On the input shaft of a robot's reducer, a bearing and the reducer's wave generator sit a short distance apart. Something has to keep that distance.

- The shaft is 15.006 mm in diameter there and turns at up to about 6,900 rpm. The part turns with it.
- The gap from the wave generator's flat face to the bearing's inner ring is 3.5 mm.
- The inner ring's face is 17.9 mm across. The bearing's standing outer parts begin at 18 mm and must not be touched.
- The screw in the shaft's end can press the stack together with up to 6 kN.
- It runs in the reducer's grease.
- It slides on by hand during assembly.
- Two per robot, 1,000 a year.

This is a plain ring, 3.5 mm long, turned from C45 bar and blackened.

The bore is 15.1 mm, so the ring slides over the shaft with 0.1 mm of play. The outside is 17.8 mm, just under the inner ring's 17.9 mm, so it uses nearly the whole face and stays clear of the standing parts.

All edges have 0.2 mm chamfers. They leave a contact ring from 15.5 to 17.4 mm, or 49 mm². The full screw force gives 6,000 / 49 = 122 MPa, which C45 carries without hardening.

Both ends are alike, so the fitter can't put it on the wrong way round.

The part in CadQuery (millimetres):

```python
"""Shaft spacer."""

import cadquery as cq

LIGHT_PRESS = 0.006

PILOT_AT = 2.5

# Input shafts: bearings
JOURNAL = (15 + LIGHT_PRESS) / 2

result = (
    cq.Workplane("XY", origin=(0, 0, -1))
    .circle(8.9)
    .circle(JOURNAL + 0.05)
    .extrude(PILOT_AT + 1)
    .edges("%CIRCLE")
    .chamfer(0.2)
)
```
